This block is the heart of a truck's drive module: wheels, motors and pivot all fix to it. Datum is the floor under the steering axis, x forward and aft, y across, z up.

- Pivot: a 20 mm beam along x at z 115. The block rocks 3 degrees on it, without grease, between cheeks at x ±75.
- Axle: a fixed 25 mm shaft along y at z 75. It must neither turn nor slide.
- Wheel hubs start at y ±40.
- Two motor brackets are screwed to the block's ends, in planes at x ±63. Each has four M8 screws at y ±28, z 68 and z 134.
- The motors hang over the block, from z 155 up.
- Load: 1.9 kN at each tyre, and 1 kN along x at the floor in a stop.
- Keep 40 mm free above the floor.

300 are needed each year.

Beam and axle cross at right angles, 40 mm apart in height, and both must stay true to the bracket faces. One solid block holds all of that without welding distortion, so I mill it from sawn S355 bar.

It measures 126 x 75 x 100 mm. The length puts its ends in the bracket planes. The width leaves 2.5 mm to each wheel hub. It stands from z 50 to z 150, at least 5 mm below the motors.

- The beam's bore is 23 mm, for lined bushes pressed in from both ends.
- The axle's bore is 25 mm. Between the two bores 16 mm of steel remains.
- A threaded M8 hole from below reaches the axle, so a set screw can lock it against turning and sliding.
- Each end face has four blind M8 threads, 17 mm deep.

The edges round both end faces are broken by 0.3 mm, and the block is zinc-plated.

The part in build123d (millimetres):

```python
"""Axle block."""

import math
from build123d import *

EDGE_BREAK = 0.3  # on the edges round both end faces
BUSH_D = 23
WHEEL_D = 150
AXLE_Z = WHEEL_D / 2
AXLE_D = 25
BLOCK = (126, 75, 100)
BLOCK_Z = 50
STAY_BOLTS = (28, (68, 134))
BEAM_Z = 115
PITCH = {3: 0.5, 4: 0.7, 5: 0.8, 6: 1, 8: 1.25, 10: 1.5, 12: 1.75, 20: 2.5}
CORE = {3: 2.5, 4: 3.3, 5: 4.2, 6: 5, 8: 6.8, 10: 8.5, 12: 10.2, 20: 17.5}
POINT = 0.5 / math.tan(math.radians(59))  # height of a drill's point, in diameters
UP = (Align.CENTER, Align.CENTER, Align.MIN)
SIDES = (-1, 1)  # the two directions along an axis


def facing(at, way):
    """A place whose z points along way."""
    return Location(Plane(at, x_dir=(0, 1, 0) if abs(Vector(way).normalized().X) > 0.999 else Vector(1, 0, 0) - Vector(way).normalized() * Vector(way).normalized().X, z_dir=way))


STAY_SCREWS = [(s * STAY_BOLTS[0], z) for s in SIDES for z in STAY_BOLTS[1]]
STAY_TAP = 17


def outline(*corners):
    """A polygon through (x, y) or (x, y, corner radius), facing +z."""
    area = sum(a[0] * b[1] - a[1] * b[0] for a, b in zip(corners, corners[1:] + corners[:1]))
    face = Face(Wire.make_polygon([c[:2] for c in corners[:: 1 if area > 0 else -1]]))
    for x, y, *r in corners:
        if r and r[0]:
            face = face.fillet_2d(r[0], [face.vertices().sort_by_distance((x, y, 0))[0]])
    return face


def window(x0, x1, y0, y1, r=0):
    return outline((x0, y0, r), (x1, y0, r), (x1, y1, r), (x0, y1, r))


def blind(at, out, d, core, thread, depth):
    """A blind tapped hole at a face that looks along out."""
    section = outline((0, 1), (d / 2, 1), (d / 2, -thread), (core / 2, -thread), (core / 2, -depth), (0, -depth - POINT * core))
    revolve(facing(at, out) * (Plane.XZ * section), Axis(at, out), mode=Mode.SUBTRACT)


def tap(at, out, d, thread):
    blind(at, out, d, CORE[d], thread, thread + 3 * PITCH[d])


def block(x0, x1, y0, y1, z0, z1, r=0, mode=Mode.ADD):
    extrude(Pos(0, 0, z0) * window(x0, x1, y0, y1, r), z1 - z0, mode=mode)


def rod(at, way, d, length, mode=Mode.ADD):
    with Locations(facing(at, way)):
        Cylinder(d / 2, length, align=UP, mode=mode)


x, y = BLOCK[0] / 2, BLOCK[1] / 2
with BuildPart() as body:
    block(-x, x, -y, y, BLOCK_Z, BLOCK_Z + BLOCK[2])
    chamfer(body.edges().filter_by(Axis.X, reverse=True), EDGE_BREAK)
    rod((-x, 0, BEAM_Z), (1, 0, 0), BUSH_D, BLOCK[0], Mode.SUBTRACT)
    rod((0, -y, AXLE_Z), (0, 1, 0), AXLE_D, BLOCK[1], Mode.SUBTRACT)
    rod((0, 0, BLOCK_Z), (0, 0, 1), 8, AXLE_Z - BLOCK_Z, Mode.SUBTRACT)  # set screw
    for s in SIDES:
        for at in STAY_SCREWS:
            tap((s * x, *at), (s, 0, 0), 8, STAY_TAP)

result = body.part
```
